- Carries all sockets at the back of a laboratory robot's base. 150 a year.
- Datum: outer face, middle of the width, top of the floor plate it stands on.
- The casting's opening is 201 mm wide and 55.5 mm high.
- The floor plate has M3 nuts 14 mm inside the outer face, at x = 0 and ±85.
- Snap-in sockets, whose latches hold behind a 1.5 mm wall:
  - mains inlet 47 x 28 mm at x = -66, outlet 32.5 x 25 mm at x = -18, both 31 up
  - four of 13 mm at x = 14, 36, 58 and 80, 42 up
  - one of 13 mm at x = 80 and one of 16 mm at x = 16, both 18 up
- Plugs are pushed and pulled by hand.
- It must be earthed by its contact with the zinc-coated floor plate.

The sockets' latches settle the thickness: 1.5 mm sheet. Galvanised steel needs no paint, so bare zinc lies on bare zinc and the earth path stays open. Aluminium would add a second metal to that joint.

All cut-outs are flat profiles, so a laser makes them in one go, and one bend gives the panel its foot. The foot runs 22 mm inward, which puts the screws 8 mm from its edge. Three 3.4 mm holes take M3 screws with a little play for lining up in the opening.

The panel is 200 x 55 mm, half a millimetre inside the opening at each end and at the top. The bend has a 1.5 mm inner radius and ends 3 mm up. The lowest cut-out, for the 16 mm socket, starts 10 mm up, so bending doesn't pull it out of round. Between inlet and outlet 8 mm of sheet remains.

CAD program (CadQuery, mm):

```python
"""Rear panel. Its outer face, the brief's datum, lies at y = 398; x = 0 is the middle of its width and z = 0 the floor plate's top."""

import cadquery as cq

CLEARANCE = {2: 2.4, 3: 3.4, 4: 4.5, 5: 5.5, 6: 6.6}  # ISO 273 medium

FOOT_H = 5
FLOOR_T = 2
BASE_Z = FOOT_H + FLOOR_T
PANEL_W, PANEL_H, PANEL_T, PANEL_Y, PANEL_FOOT, PANEL_BEND_R = 200, 55, 1.5, 398, 22, 1.5
PANEL_SCREWS = [(-85, 384), (0, 384), (85, 384)]
MAINS_Z, INLET_X, INLET_CUT, OUTLET_X, OUTLET_CUT = 38, -66, (47, 28), -18, (32.5, 25)  # IEC 60320 C14 inlet and sheet F outlet
SOCKET_Z, SOCKET_D, LOWER_SOCKET_Z, STOP_X, STOP_D, SERIAL_X = 49, 13, 25, 16, 16, 80
SOCKET_X = {"controller": 14, "doser 1": 36, "doser 2": 58, "doser 3": 80}


def angle_section(a, b, t):
    """An angle with its outer corner at the origin and its legs along +x and +y."""
    return [(0, 0), (a, 0), (a, t), (t, t), (t, b), (0, b)]


part = (
    cq.Workplane("YZ")
    .polyline([(PANEL_Y - y, z) for y, z in angle_section(PANEL_FOOT, PANEL_H, PANEL_T)])
    .close()
    .extrude(PANEL_W / 2, both=True)
)
part = part.edges("|X and >Y and <Z").fillet(PANEL_BEND_R + PANEL_T)
part = part.edges(cq.selectors.NearestToPointSelector((0, PANEL_Y - PANEL_T, PANEL_T))).fillet(PANEL_BEND_R)

part = (
    part.copyWorkplane(cq.Workplane("XY"))
    .pushPoints(PANEL_SCREWS)
    .circle(CLEARANCE[3] / 2)
    .cutBlind(PANEL_T)
)

sockets = [*((x, SOCKET_Z - BASE_Z) for x in SOCKET_X.values()), (SERIAL_X, LOWER_SOCKET_Z - BASE_Z)]
result = (
    part.copyWorkplane(cq.Workplane("XZ", origin=(0, PANEL_Y, 0)))
    .pushPoints(sockets)
    .circle(SOCKET_D / 2)
    .cutBlind(PANEL_T)
    .pushPoints([(STOP_X, LOWER_SOCKET_Z - BASE_Z)])
    .circle(STOP_D / 2)
    .cutBlind(PANEL_T)
    .pushPoints([(INLET_X, MAINS_Z - BASE_Z)])
    .rect(*INLET_CUT)
    .cutBlind(PANEL_T)
    .pushPoints([(OUTLET_X, MAINS_Z - BASE_Z)])
    .rect(*OUTLET_CUT)
    .cutBlind(PANEL_T)
)
```
